Just before the trays enter the camera's hood, the belt runs open between two guide plates. Cover that stretch, so that nobody reaches or drops anything into the hood. A hand should have at least 200 mm to go.

Datum: belt centre, belt top and the hood's back wall.

- **Guides:** 320 mm over their outer faces, upper edges 120 mm above the belt. Each has two M4 threads, 105 mm up, at 35 and 215 mm from the hood.
- **Cables:** they rise 167 mm from the centre on one side.
- **Stop button:** on the hood's wall, its lower edge 350 mm up.

A tray may fall on its side, 142 mm high, and must come out by hand. The place is hosed every day and should dry by itself. We build 25 a year.

This is a light lid that comes off with four small screws, so a folded channel in 2 mm stainless 304 is enough. Two bends make it, and at 25 a year nothing justifies a tool.

It is 320 mm wide inside and stands astride the guides, overlapping their upper edges by 30 mm. Outside it is 324 mm, which leaves 5 mm to the cables. It is 240 mm long, so a hand has that far to go.

The top is 275 mm above the belt. A tray on its side then has about 130 mm over it, enough for a hand, and the stop button stays free.

Each side has two long slots, 8 mm wide, so that it dries after washing. They let in no more than a fingertip. The screw holes are 5 mm for M4.

The model, in CadQuery:

```python
"""Inlet cover: x = 0 on the belt's centre, y = 0 is 5 mm out from the hood's back wall, z = 0 is 27 mm below the belt's top."""

import cadquery as cq

SHEET, PLATE = 2, 3
BEND_R = 2  # inside radius
CHANNEL_T = 4
BELT_HALF = 153
BELT_AXIS = 883
INLET_LENGTH, INLET_Z, INLET_SLOT_Z, INLET_SCREW_Y, INLET_SCREW_Z = 240, (1000, 1185), (1092, 1136), (30, 210), 1015

BELT_OUTER = BELT_HALF + PLATE
INLET_OUTER = BELT_OUTER + CHANNEL_T + SHEET

under, top = [z - BELT_AXIS for z in INLET_Z]

inside = (
    cq.Workplane("XY", origin=(0, 0, under))
    .box(2 * (INLET_OUTER - SHEET), INLET_LENGTH, top - under - SHEET, centered=(True, False, False))
    .edges("|Y and >Z")
    .fillet(BEND_R)
)
slots = (
    cq.Workplane("YZ")
    .pushPoints([(INLET_LENGTH / 2, z - BELT_AXIS) for z in INLET_SLOT_Z])
    .slot2D(INLET_LENGTH - 30, 8)
    .extrude(INLET_OUTER, both=True)
)
holes = (
    cq.Workplane("YZ")
    .pushPoints([(y, INLET_SCREW_Z - BELT_AXIS) for y in INLET_SCREW_Y])
    .circle(5 / 2)
    .extrude(INLET_OUTER, both=True)
)

cover = (
    cq.Workplane("XY", origin=(0, 0, under))
    .box(2 * INLET_OUTER, INLET_LENGTH, top - under, centered=(True, False, False))
    .edges("|Y and >Z")
    .fillet(BEND_R + SHEET)
    .cut(inside)
    .cut(slots)
    .cut(holes)
)

result = cover
```
